- Carries 30 magnets inside a turning aluminium rim and closes their magnetic circuit.
- Magnets: 30 long, 10.5 wide, 2.45 thick, with outer faces at radius 52.95. They are glued in, centred on the middle plane, and need a stop while the glue sets.
- Rim: bore 112, with a shoulder at -16 that narrows it to 110. A 4 mm dowel stands in from the rim at the middle plane, to radius 54.
- End covers reach to 18 on both sides of the middle.
- A fixed core of 100 diameter lies inside.
- Peak torque 12 N m; the rim warms by about 60 K.
- 1,000 needed a year.

The flux of half a magnet, 5.25 mm at about 1 T, has to turn sideways in the ring. A wall of 3 mm carries it at about 1.7 T, near the limit for mild steel, so I go no thinner. S235 tube, turned on both diameters in one chucking, keeps the wall even.

The outside is 112.09, a shrink fit in the rim. Warming by 60 K takes about 0.07 of that 0.09, because aluminium grows more, so the dowel must be able to carry the torque: 214 N. Its keyway, 4.1 wide, is open at the lower end and slides over the dowel as the ring goes in. It leaves only 0.9 of wall, but it lies behind the middle of a magnet, where the flux parts to both sides and the ring carries least.

A ledge 1 mm high at the lower end is the magnets' stop. The ring is 32 long and stays 2 mm clear of each cover.

The part in build123d (millimetres):

```python
"""Rotor ring. The magnets' back iron, with a ledge that they stand on. Its keyway slides over the rim's dowel, behind the middle of a magnet."""

import math
from build123d import *

BEAD_R = 74
RING_D, RING_BORE, RING_HALF, RING_LEDGE = 112.09, 106, 16, 1
PIN_D, PIN_L, PIN_PLAY = 4, 20, 0.1
MAGNET_L = 30
LEAD_IN = 0.5
PIN_FROM = BEAD_R - PIN_L


def corners(sketch, *points):
    """The sketch's vertices at these points."""
    return [v for v in sketch.vertices() if any(math.dist((v.X, v.Y), p) < 0.01 for p in points)]


outer, inner, ledge = RING_D / 2, RING_BORE / 2, -MAGNET_L / 2
with BuildPart() as ring:
    with BuildSketch(Plane.XZ) as section:
        Polygon((inner - RING_LEDGE, -RING_HALF), (outer, -RING_HALF), (outer, RING_HALF), (inner, RING_HALF), (inner, ledge), (inner - RING_LEDGE, ledge), align=None)
        chamfer(corners(section, (outer, -RING_HALF), (outer, RING_HALF), (inner, RING_HALF)), LEAD_IN)
    revolve(axis=Axis.Z)
    with BuildSketch(Plane.YZ.offset(PIN_FROM - PIN_PLAY)):
        SlotCenterPoint((0, -RING_HALF), (0, LEAD_IN), PIN_D + PIN_PLAY)
    extrude(amount=PIN_D, mode=Mode.SUBTRACT)

result = ring.part
```
